A horizontal aluminium barrel holds the belt drive of a laboratory instrument, and its rear end needs a lid.
- Barrel: bore 100 mm, outside 116 mm, end face square.
- Inside the bore is a groove 101.2 mm in diameter, from 5 to 8 mm behind the end face.
- The first 15 mm of the bore are free.
- It goes on by hand and stays on when the head is tilted; a service engineer gets it off with a flat blade, from below.
- It carries no load and is wiped with 70% ethanol.
- 300 a year.

With no load and a ready groove, the lid can hold itself, so it is one ABS moulding without screws.

A thin skirt enters the bore with 0.2 mm of play all round. A bead on it, 100.6 mm across, springs into the groove 5 mm in. Passing the bore squeezes it by 0.6 mm on 100, or 0.6%, which ABS takes repeatedly. The skirt's end is smaller and leads it in.

The bead's back slopes at 45°, from the skirt 5 mm in to the crest 5.5 mm in. A square back would catch 0.3 mm of the groove's edge, so the blade would shear the bead rather than ease it out, and with no play along the barrel it might not spring in at all. The slope leaves 0.2 mm of play and also lets the bead slip off the mould.

The outside is a shallow dome 16 mm high, flush with the barrel at 116 mm. Rim and skirt together would make a thick lump that sinks in the mould, so a ring groove hollows it from the barrel's side and leaves walls of about 2.5 to 3 mm. The rim still bears on the barrel's end face. A notch 10 mm wide and 2 mm high at the bottom of the rim takes the blade.

The model, in OpenSCAD:

```openscad
// Rear cap. z = 0 is the barrel's end face, +z points out of the barrel, and the +x side goes at the bottom.

$fn = 240;

BARREL_R = 58;
// [x, y] is a corner, [x, y, r] a rounded corner, [x, y, mx, my] the end of an arc through (mx, my)
REAR_CAP = [
    [0, 13.5], [4, 13.5], [47.3, 8, 26, 12], [47.8, -9], [49.6, -9],
    [50.3, -7], [50.3, -5.5], [49.8, -5], [49.8, 0], [50.38, 0],  // the bead's back slopes, so that a blade eases it out
    [50.46, 7.4, 0.6], [55.2, 6, 2], [55.5, 0], [BARREL_R, 0],
    [57.6, 7.8, 4], [50, 9.9], [4, 16, 27, 14.4], [0, 16]
];
PRY_NOTCH = [10, 2];  // for a blade, on the underside of the cap
NOTCH_TAPER = 5;
ARC_STEPS = 24;
eps = 0.01;

function xy(p) = [p[0], p[1]];
function unit(v) = v / norm(v);

// Points after a, along the arc from a through m to b
function arc(a, m, b) =
    let (
        u = m - a,
        v = b - a,
        c = a + [v[1] * (u * u) - u[1] * (v * v), u[0] * (v * v) - v[0] * (u * u)] / (2 * cross(u, v)),
        r = norm(a - c),
        from = atan2(a[1] - c[1], a[0] - c[0]),
        to = atan2(b[1] - c[1], b[0] - c[0]),
        sweep = (to - from + 540) % 360 - 180
    )
    [for (i = [1:ARC_STEPS]) let (t = from + sweep * i / ARC_STEPS) c + r * [cos(t), sin(t)]];

function rounded(before, corner, after, r) =
    let (
        a = unit(before - corner),
        b = unit(after - corner),
        half = acos(a * b) / 2,
        start = corner + a * r / tan(half),
        end = corner + b * r / tan(half),
        mid = corner + unit(a + b) * r * (1 / sin(half) - 1)
    )
    concat([start], arc(start, mid, end));

// The profile with each rounded corner worked out as an arc.
function arcs(points) =
    let (n = len(points))
    [for (i = [0:n - 1])
        let (
            p = points[i],
            before = xy(points[(i + n - 1) % n]),
            after = xy(points[(i + 1) % n])
        )
        each len(p) == 2 ? [p]
           : len(p) == 3 ? rounded(before, xy(p), after, p[2])
           : arc(before, [p[2], p[3]], xy(p))];

module turned(section) {
    rotate_extrude()
        polygon(arcs(section));
}

module pry_notch() {
    low = [6, PRY_NOTCH[0]] + [2, 2] * eps * tan(NOTCH_TAPER);
    high = [6, PRY_NOTCH[0]] - [2, 2] * PRY_NOTCH[1] * tan(NOTCH_TAPER);
    translate([BARREL_R - 1, 0, -eps])
        linear_extrude(height = PRY_NOTCH[1] + eps, scale = [high[0] / low[0], high[1] / low[1]])
            square(low, center = true);
}

difference() {
    turned(REAR_CAP);
    pry_notch();
}
```
